- Joins a motor's laminated rotor core to its ceramic shaft, and closes the rotor's watertight jacket at the middle.
- Datum: the core's front face.
- Core: 40 mm long, bore 15.00 mm.
- Jacket: thin steel end walls with 15.1 mm holes, at 2.5 to 2.9 mm in front of the datum and 42.5 to 43 mm behind it. Both must join this part watertight.
- Shaft: alumina, pushed in from the front while the rotor is at 320 °C. Its seat is 12.02 mm across and narrows to 11.96 mm over the last 2 mm.
- A rubber carrier sits on the shaft up to 5 mm in front of the datum. From there its rim runs on round this part to the jacket's front wall, its bore widening from 15.4 to 16.4 mm, and the weld seam must fit inside it. A fixed bearing starts 48 mm behind it.
- Torque 0.35 N m, in water of 2 to 110 °C.
- Quantity: 100,000 a year.

The shaft fit chooses the steel. Alumina grows by about 7 millionths per °C. Stainless 304, at 17, would lose 0.011 mm of a 0.02 mm shrink fit in water 90 °C above room temperature. Ferritic 430, at 10.5, loses only 0.004 mm, and it can be welded to the jacket.

The bore is 12.00 mm. Heated by 300 °C it opens by 0.038 mm, so the shaft drops in with some 0.02 mm to spare. I turn the sleeve from tube and hone the bore after pressing and welding, since both distort it.

Outside it is 15.04 mm, 0.04 mm tight in the core. It is 51.5 mm long, reaches the carrier in front and stops 1.5 mm short of the bearing. That leaves 2.1 mm and 3.5 mm outside the jacket's walls for the weld seams. At the front wall the carrier's rim leaves the seam less than 0.7 mm of height, so I laser weld without filler, which hardly stands proud. A 0.4 mm chamfer at the front, inside and out, leads it into the core and lets the shaft in.

CAD program (FreeCAD, mm):

```python
"""Rotor sleeve. z = 0 is its front end, 5 mm in front of the core's front face; z runs back along the shaft."""

import FreeCAD as App
import Part
from FreeCAD import Vector

PRESS = 0.04  # interference in the core's bore, on the diameter
SHAFT_D = 12
SLEEVE_D = 15
SLEEVE_L = 51.5
SLEEVE_LEAD = 0.4


def ring(outer, inner, length):
    body = Part.makeCylinder(outer / 2, length)
    return body.cut(Part.makeCylinder(inner / 2, length))


sleeve = ring(SLEEVE_D + PRESS, SHAFT_D, SLEEVE_L)
bottom_edges = [e for e in sleeve.Edges if abs(e.CenterOfMass.z) < 0.01]
sleeve = sleeve.makeChamfer(SLEEVE_LEAD, bottom_edges)  # leads into the core, and lets the shaft in

result = sleeve
Part.show(result)
```
